The vapour baffle of an oil diffusion pump is cooled through a part at the pump wall. It takes heat from an aluminium rib and passes it to a water tube.

Datum: x is measured outward from the pump axis, y sideways, z up from the rib's seat.

- Rib: 42 mm wide, seated at z = 0, ends at x = 52 and needs a stop there.
- Rib screws: two M4, crossing the seat at x = 43.9, y = ±15.5. They lean 25° towards the axis going up, reach 11.6 mm past the seat along their own axis and pull 127 N together.
- Water tube: a 6 mm hairpin, legs at y = ±8.5, z = −3.5, bent round x = 50. It runs unbroken out through the wall.
- Wall: stainless, inside radius 62 mm.
- A 69 mm jet stack lifts out past the piece. A ring lies 12 mm below the seat.
- Heat: about 15 W, to be tested.
- Vacuum and oil vapour; the pump body passes through a brazing furnace.
- 400 a year.

The piece must carry heat from a dry seat to a tube that cannot be cut, so I mill it from oxygen-free copper and braze it to the tube and the wall.

The hairpin is pushed through from the inside. Its legs pass through two 6.1 mm bores, which leave 0.05 mm a side for braze. Its bend lies on the floor of a 6.5 mm deep pocket, round an 11 mm tongue, so copper touches it below and inside the bend. The tube's top stays 0.5 mm under the seat, clear of the rib.

The back is curved to radius 61.95 for the brazed joint with the wall. The front stops at x = 36.5, 2 mm outside the jet stack.

A 3 mm fence at x = 52 stops the rib, and the leaning screws draw the rib against it. Each slanted hole starts in a 5 mm spot face square to the drill, which would otherwise wander. The screws engage about 10 mm of thread, because copper is soft after brazing. The block is plated with 5 µm of nickel.

CAD program (FreeCAD, mm):

```python
"""Cold block. Threaded on the hairpin and brazed to it and to the wall, back in the bulge so that the jet stack lifts straight out."""

import math

import FreeCAD as App
import Part
from FreeCAD import Vector

BRAZE_GAP = 0.05
WALL = 1.5
BULGE_R = 63.5
PIPE_D = 6
PORT_Z = 270
PORT_PITCH = 17
SLEEVE_BORE = PIPE_D + 2 * BRAZE_GAP
HAIRPIN_X = 50
BLOCK_X, BLOCK_W, BLOCK_T, BLOCK_GROOVE, BLOCK_POCKET, FENCE_X, FENCE_H = 36.5, 42, 11, 6.5, 24, 52, 3
BLOCK_R, BLOCK_TOP = BULGE_R - WALL - BRAZE_GAP, PORT_Z - PIPE_D / 2 + BLOCK_GROOVE
RIB_SCREW_X = 42
RIB_SCREW_PITCH = 31
RIB_SCREW_SEAT = 4
RIB_SCREW_LEAN = 25
BLOCK_SPOT_D, BLOCK_SPOT_DEEP = 5, 5.7  # square starts for the tap drill, measured from the screw's head
RIB_SCREWS = [
    App.Placement(Vector(RIB_SCREW_X, s * RIB_SCREW_PITCH / 2, RIB_SCREW_SEAT), App.Rotation(Vector(0, 1, 0), -RIB_SCREW_LEAN))
    for s in (-1, 1)
]


def line(a, b):
    return Part.LineSegment(Vector(*a), Vector(*b)).toShape()


def arc(a, b, c):
    return Part.Arc(Vector(*a), Vector(*b), Vector(*c)).toShape()


# block, its back on the bulge's wall
w = BLOCK_W / 2
back_x = math.sqrt(BLOCK_R**2 - w**2)
outline = Part.Wire([
    line((BLOCK_X, w, FENCE_H), (BLOCK_X, -w, FENCE_H)),
    line((BLOCK_X, -w, FENCE_H), (back_x, -w, FENCE_H)),
    arc((back_x, -w, FENCE_H), (BLOCK_R, 0, FENCE_H), (back_x, w, FENCE_H)),
    line((back_x, w, FENCE_H), (BLOCK_X, w, FENCE_H)),
])
block = Part.Face(outline).extrude(Vector(0, 0, -FENCE_H - BLOCK_T))
block = block.cut(Part.makeBox(FENCE_X, BLOCK_W, FENCE_H, Vector(0, -w, 0)))

# pocket around the hairpin's tongue, its corners rounded
r = 2
m = r * math.sqrt(0.5)
p = BLOCK_POCKET / 2
t = (PORT_PITCH - PIPE_D) / 2
x = FENCE_X - r
pocket = Part.Wire([
    line((0, p, 0), (0, -p, 0)),
    line((0, -p, 0), (x, -p, 0)),
    arc((x, -p, 0), (x + m, -p + r - m, 0), (FENCE_X, -p + r, 0)),
    line((FENCE_X, -p + r, 0), (FENCE_X, -t - r, 0)),
    arc((FENCE_X, -t - r, 0), (x + m, -t - r + m, 0), (x, -t, 0)),
    arc((HAIRPIN_X, -t, 0), (HAIRPIN_X - t, 0, 0), (HAIRPIN_X, t, 0)),
    arc((x, t, 0), (x + m, t + r - m, 0), (FENCE_X, t + r, 0)),
    line((FENCE_X, t + r, 0), (FENCE_X, p - r, 0)),
    arc((FENCE_X, p - r, 0), (x + m, p - r + m, 0), (x, p, 0)),
    line((x, p, 0), (0, p, 0)),
])
block = block.cut(Part.Face(pocket).extrude(Vector(0, 0, -BLOCK_GROOVE)))

# bores for the hairpin's legs
for s in (1, -1):
    start = Vector(HAIRPIN_X, s * PORT_PITCH / 2, PORT_Z - BLOCK_TOP)
    block = block.cut(Part.makeCylinder(SLEEVE_BORE / 2, BLOCK_R, start, Vector(1, 0, 0)))

# rib screws
drill = Part.makeCylinder(4 / 2, BLOCK_R, Vector(0, 0, 0), Vector(0, 0, -1))
spot = Part.makeCylinder(BLOCK_SPOT_D / 2, BLOCK_R, Vector(0, 0, -BLOCK_SPOT_DEEP))
hole = drill.fuse(spot)
for screw in RIB_SCREWS:
    block = block.cut(hole.transformed(screw.toMatrix()))

result = block.removeSplitter()
Part.show(result)
```
